A magnetically driven impeller in a small culture vessel needs a fixed axle to spin on. The axle hangs from a 6.5 mm stem with an M4 thread 6.6 deep in its end face, which is the datum; the glass floor lies 40.5 mm below. The impeller's bush has a bore of about 3.97 mm and reaches from 21 to 35.45 mm below the datum. It rests on a washer, 4 x 8 x 1 mm, carried by a DIN 6799 ring for a 3.2 mm groove, 0.6 thick. Magnets pull the impeller down with 4.5 N at up to 2,000 rpm, and its drag on the axle stays under 4 mN m. If knocked upward, the impeller may rise 2.4 mm at most before it hits a gas tube. Medium and 121 °C steam surround it; 240 a year.

With 4.5 N and 4 mN m, strength is no issue; running fit, height and cleaning are. I turn the axle from 6 mm bright 316 bar, whose skin stays on the upper 19 mm.

Below that the journal is 3.9 mm, which leaves 0.07 mm of play in the bush. The step at 19 mm stops a lifted impeller after about 1.95 mm, inside the 2.4 mm allowed.

The ring's groove is cut from 36.5 to 37.15 mm, which puts the washer's top at 35.5, right under the bush. The axle ends at 38 mm, 2.5 mm over the glass floor.

An M4 stub, 5.5 mm long with a relief at its root, lets the shoulder seat on the stem. A 2 mm cross hole, 5 mm below the shoulder, takes a pin for tightening. The impeller should turn so that its drag tightens the thread too. The axle is passivated.

CAD program (FreeCAD, mm):

```python
"""Impeller axle. Stands still in the stem, where a pin through its cross hole tightens it, as the impeller's drag does"""

import FreeCAD as App
import Part
from FreeCAD import Vector

EDGE = 0.5  # broken edges and lead-ins
AXLE_D, AXLE_SHANK, AXLE_L, AXLE_THREAD, JOURNAL, JOURNAL_PLAY = 6, 19, 38, 5.5, 4, 0.1  # it ends 2.5 over the glass's floor, and the step at the shank's end keeps a lifted impeller off the gas tube
AXLE_RELIEF_D, AXLE_RELIEF_W, TOMMY_D, TOMMY_Z = 3, 1.2, 2, -5
RING_GROOVE = 3.2
RING_T = 0.6
RING_PLAY = 0.05
RING_Z = -37.1


def half_section(corners):
    """Half the section of a round piece, through corners (diameter, z) or (diameter, z, chamfer)."""
    points, out = [Vector(c[0] / 2, 0, c[1]) for c in corners], []
    for k, (c, point) in enumerate(zip(corners, points)):
        if len(c) > 2:
            for j in (k - 1, k + 1):
                out.append(point + (points[j % len(points)] - point).normalize() * c[2])
        else:
            out.append(point)
    return Part.Face(Part.makePolygon(out + [out[0]]))


journal = JOURNAL - JOURNAL_PLAY
axle = half_section([
    (0, -AXLE_L),
    (journal, -AXLE_L, 0.3),
    (journal, RING_Z - RING_PLAY),
    (RING_GROOVE, RING_Z - RING_PLAY),
    (RING_GROOVE, RING_Z + RING_T),
    (journal, RING_Z + RING_T),
    (journal, -AXLE_SHANK),
    (AXLE_D, -AXLE_SHANK, 0.3),
    (AXLE_D, 0),
    (AXLE_RELIEF_D, 0),
    (AXLE_RELIEF_D, AXLE_RELIEF_W),
    (4, AXLE_RELIEF_W),
    (4, AXLE_THREAD, EDGE),
    (0, AXLE_THREAD),
]).revolve(Vector(0, 0, 0), Vector(0, 0, 1), 360)

tommy_hole = Part.makeCylinder(TOMMY_D / 2, AXLE_D + 2, Vector(0, -AXLE_D / 2 - 1, TOMMY_Z), Vector(0, 1, 0))

result = axle.cut(tommy_hole)
Part.show(result)
```
